- Front half of a robot's head shell, white and smooth. 30 a year.
- Datum: head centre; x sideways, y backward, z up.
- Rear half: meets it at y −10 on an oval about 230 wide and 176 high. Four 2.9 mm tapping screws come from behind at x ±78, z 49 and x ±91, z −46.
- Face plate: a dark plate 2.5 mm thick, its front at y −98, to lie 2 mm below the shell's skin in front and 1.5 mm at the sides. It is an oval of 163.5 × 133.5 mm with side bands 51.5 mm high that run back to y −20.25, which leaves a gap of 0.25 mm all round in its rebate. It carries the shell.
- Chin collar: part of a ball of 68.9 mm radius about y −11, z −103.5, held by the shell.
- Load: a hand's push of 150 N from the side.
- Indoors, 10 to 35 °C.

At 30 a year a mould for a double-curved shell doesn't pay, so it is printed in ABS, standing on its face, then filled and painted.

The wall is 3 mm. The face plate needs a rebate more than 4 mm deep, which would cut right through that. So the shell is 4.5 mm thicker at the temples, under the plate's side bands. The opening is almost 5 mm smaller all round than the plate's outline and leaves a ledge to bond on. Grooves along the bands' corners take the adhesive that squeezes out.

Each screw from the rear half enters a 2.3 mm hole, 9 mm deep, in a rib 9 mm wide that runs out to the wall. That leaves 3.3 mm of plastic on both sides of the hole.

A spherical cut of 69 mm radius under the chin seats the collar. Two facets shape the cheeks, and there is a 3 mm hole at one brow. The bond's strength under the push is to be tested.

The model, in build123d:

```python
"""Head front. The face plate lies in a rebate round its opening."""

import functools
import math
from types import SimpleNamespace as Sizes
from build123d import *

NECK_Z = 705  # height of the neck's centre in the robot, in which HEAD_AT and HEAD_NOD place the head
COLLAR = Sizes(gap=1, r=69, top=42, side=24)  # the chin collar; only r is used here, the radius of the cut that seats it
HEAD_AT, HEAD_NOD = (0, -25, 806), 20
HEAD_ROWS = [(-100, 86, 70), (-88, 95, 76), (-68, 105, 82), (-40, 112, 87), (-10, 114, 88), (25, 111, 85), (55, 98, 75), (76, 79, 60), (92, 58, 44)]
HEAD_WALL, HEAD_SPLIT, FACE_SINK, FACE_T = 3, -10, 2, 2.5
FACE_Y = HEAD_ROWS[0][0] + FACE_SINK
FACE_OVAL, FACE_BAND, FACE_BAND_END = (82, 67), 26, -20
FACE_RIM, TEMPLE, GLUE_GROOVE = -80, 4.5, 1.4  # the shell is thicker in front of FACE_RIM and at the temples, under the face plate
JOWL = 0.13  # how much wider the head is below than above
CHEEK = ((68, -62, -64), (0.5, -0.2, -0.81))  # a facet under each cheek: a point and its normal
BROW_HOLE = (78, 42, 3)  # x, z, diameter
HEAD_SCREWS = [(side * x, z) for side in (1, -1) for x, z in ((78, 49), (91, -46))]
HEAD_FRAME = Pos(HEAD_AT) * Rot(HEAD_NOD, 0, 0)


def polar(r, degrees, z=0.0):
    return Vector(r * math.cos(math.radians(degrees)), r * math.sin(math.radians(degrees)), z)


def rod(d, at, along, length):
    return Solid.make_cylinder(d / 2, length, Plane(at, z_dir=along))


def in_head(y, z):
    """A place beside the neck's centre, with z upright, as (y, z) of the head's own frame."""
    p = (HEAD_FRAME.inverse() * Pos(0, y, NECK_Z + z)).position
    return p.Y, p.Z


@functools.cache
def head_body(inset=0.0, front=None, slim=0.0):
    """The head's skin, or what lies inset within it; front moves its flat front to another y, and slim narrows it."""
    wires = []
    for k, (y, w, h) in enumerate(HEAD_ROWS):
        before, after = HEAD_ROWS[max(k - 1, 0)], HEAD_ROWS[min(k + 1, len(HEAD_ROWS) - 1)]
        normal = Vector(after[0] - before[0], (before[1] + before[2] - after[1] - after[2]) / 2).normalized()
        less, jowl = inset * normal.X, JOWL * min(1, (y - HEAD_ROWS[0][0]) / 50)
        points = [Vector((w * (1 - jowl * p.Y) - less - slim) * p.X, y - inset * normal.Y, (h - less) * p.Y) for p in (polar(1, a) for a in range(-90, 271, 15))]
        way = Vector(((1 + jowl) * w - less - slim) * math.radians(15), 0, 0)
        wires.append(Wire(Edge.make_spline(points[:-1] + points[:1], [way, way], parameters=list(range(25)), scale=False)))
    body = Solid.make_loft(wires)
    return body if front is None else body.split(Plane.XZ.offset(-front), Keep.BOTTOM)


def cheeks(inset=0.0):
    """What the two facets take off."""
    (x, y, z), (nx, ny, nz) = CHEEK
    return [Plane((side * x, y, z), z_dir=(side * nx, ny, nz)).offset(-inset) * Pos(-120, -120, 0) * Solid.make_box(240, 240, 30) for side in (1, -1)]


def face_opening(more=0.0):
    """The oval of the face with its two side bands, as a prism."""
    with BuildPart() as opening:
        with BuildSketch(Plane.XZ.offset(-FACE_BAND_END - more)):
            Ellipse(FACE_OVAL[0] + more, FACE_OVAL[1] + more)
            Rectangle(300, 2 * (FACE_BAND + more))
        extrude(amount=120)
    return opening.part


def neck_room():
    return Pos(0, *in_head(0, 0)) * Solid.make_sphere(COLLAR.r)


def glue_grooves(seat):
    """Along the corners of the side bands' rebates, for the adhesive to squeeze into"""
    grooves = []
    for side in (1, -1):
        plane = Plane.XY.offset(side * FACE_BAND)
        field = plane * Pos(0, (FACE_BAND_END + FACE_Y + FACE_T) / 2) * Face.make_rect(300, FACE_BAND_END - FACE_Y - FACE_T - 1)
        grooves += [Solid.extrude(face, (0, 0, -side * GLUE_GROOVE)) for face in (field - seat).faces()]
    return grooves


def head_ribs(width, y, length):
    """From each of the head's screws out through its wall"""
    with BuildPart() as ribs:
        with BuildSketch(Plane.XZ.offset(-y)):
            for x, z in HEAD_SCREWS:
                out = math.degrees(math.atan2(1.7 * z, x))
                with Locations(Vector(x, z) + polar(10, out)):
                    SlotCenterToCenter(20, width, rotation=out)
        extrude(amount=-length)
    return list(ribs.solids())


floor = FACE_Y + FACE_T + 0.1
skin, room = head_body(), head_body(HEAD_WALL, FACE_RIM, TEMPLE).cut(*head_ribs(9, HEAD_SPLIT + 1, -80), *cheeks(HEAD_WALL))
seat = head_body(FACE_SINK + FACE_T - 0.4, floor)
rebate, opening, grooves = face_opening() - seat, face_opening(-5), glue_grooves(head_body(FACE_SINK + FACE_T, floor))
behind = head_body(FACE_SINK + FACE_T + 2, floor + 2.5, 2).split(Plane.XZ.offset(-FACE_RIM - 1), Keep.TOP)
with BuildPart() as shell:
    add(skin)
    split(bisect_by=Plane.XZ.offset(-HEAD_SPLIT), keep=Keep.TOP)
    for cut in (cheeks(), room, behind, rebate, opening, grooves, neck_room()):
        add(cut, mode=Mode.SUBTRACT)
    add([rod(2.3, (x, HEAD_SPLIT, z), (0, -1, 0), 9) for x, z in HEAD_SCREWS], mode=Mode.SUBTRACT)
    add(rod(BROW_HOLE[2], (BROW_HOLE[0], FACE_RIM - 2, BROW_HOLE[1]), (0, -1, 0), 20), mode=Mode.SUBTRACT)

result = shell.part
```
